- Job: carry two live electrode screws in line, facing each other across a spark gap, and insulate them from each other at 4,000 V.
- Datum: middle of the base face, which stands on a circuit board.
- Electrodes: two M4 x 0.7 screws on one axis, 15 mm above the base, entering from opposite ends. Their tips meet in the middle, where a feeler gauge and emery paper must reach them.
- Terminals: flat strips, 6.5 mm wide, clamped by 7 mm nuts on the end faces, which are 22 mm apart at the base. A lean of 0.5° is allowed.
- Mounting: two blunt ST3.9 thread-cutting screws, 11 mm apart on the same line, reaching 5.9 mm in.
- Load: 625 N outward on each electrode thread.
- Surface path between live sides: 12 mm or more.
- Heat: up to 140 °C at the threads.
- Room: 25 mm high, 10 mm thick.
- 100,000 a year.

Heat, tracking and a tapped thread together point to a thermoset, so this is BMC, compression moulded. The mould parts at the base, and 0.5° of draft all round lets the block leave it without slides.

The block is a U, 20 mm high and 8.5 mm thick. An 11 mm slot leaves 5.3 mm arms at the axis, with 5.1 mm of thread after the countersink. That is about 48 mm² in shear, or 13 MPa at 625 N. The slot's full round floor gives a 19 mm path between the screws, and has no corner to start a crack. Across the base, 14.2 mm remains beside the mounting screws.

The mounting holes are 3.4 mm across and 7 mm deep. A 1.5 mm radius at their floors keeps 1.4 mm of wall toward the slot, where a square floor would leave 0.8 mm. Both arms are drilled in line after moulding, since the electrodes must face each other squarely.

CAD program (build123d, mm):

```python
"""Insulator. U-shaped block, standing on its base; as moulded, its arms are solid."""

from math import radians, tan
from build123d import *

THREAD_D = 4
BODY_W = 22
BODY_H = 20
BODY_T = 8.5
SLOT_W = 11
SLOT_FLOOR = 6.5
AXIS_H = 15  # the electrodes' axis above the base
CORNER_R = 0.8
EDGE_R = 0.3
DRAFT = 0.5  # all round; the tabs lean with it and the nuts bed on them within their thread play
MOUTH_D = 4.5  # lead-in of the arm threads
MOUNT_D = 3.4
MOUNT_SPAN = 11
MOUNT_DEPTH = 7  # the screws reach 5.9 in
FLOOR_R = 1.5  # keeps a wall toward the slot
TAB_AT = BODY_W / 2 - AXIS_H * tan(radians(DRAFT))
tapped = True

with BuildPart() as body:
    with BuildSketch():
        Rectangle(BODY_W, BODY_T)
    extrude(amount=BODY_H)
    draft(body.faces().filter_by(Axis.Z, reverse=True), Plane.XY, DRAFT)
    # Slot with a round floor
    with BuildSketch(Plane.XZ):
        with BuildLine():
            floor = CenterArc((0, SLOT_FLOOR + SLOT_W / 2), SLOT_W / 2, 180 + DRAFT, 180 - 2 * DRAFT)
            left = PolarLine(floor @ 0, BODY_H, 90 + DRAFT)
            right = PolarLine(floor @ 1, BODY_H, 90 - DRAFT)
            Line(left @ 1, right @ 1)
        make_face()
    extrude(amount=BODY_T, both=True, mode=Mode.SUBTRACT)
    # Rounded arm ends and long edges; the base's edge is the parting line and stays sharp
    fillet(body.edges().filter_by(Axis.Y).group_by(Axis.Z)[-1], CORNER_R)
    broad_faces = body.faces().sort_by(SortBy.AREA)[-2:]
    fillet([edge for edge in broad_faces.edges() if edge.center().Z > EDGE_R], EDGE_R)
    # Mounting holes
    with BuildSketch():
        with GridLocations(MOUNT_SPAN, 0, 2, 1):
            Circle(MOUNT_D / 2)
    extrude(amount=MOUNT_DEPTH, taper=DRAFT, mode=Mode.SUBTRACT)
    floors = [face for face in body.faces().filter_by(Plane.XY) if 0 < face.center().Z < AXIS_H]
    fillet(ShapeList(floors).edges(), FLOOR_R)
    # Arm threads
    if tapped:
        with Locations(*[Location((way * TAB_AT, 0, AXIS_H), (0, way * 90, 0)) for way in (-1, 1)]):
            CounterSinkHole(THREAD_D / 2, MOUTH_D / 2, BODY_W / 2, 90)

result = body.part
```
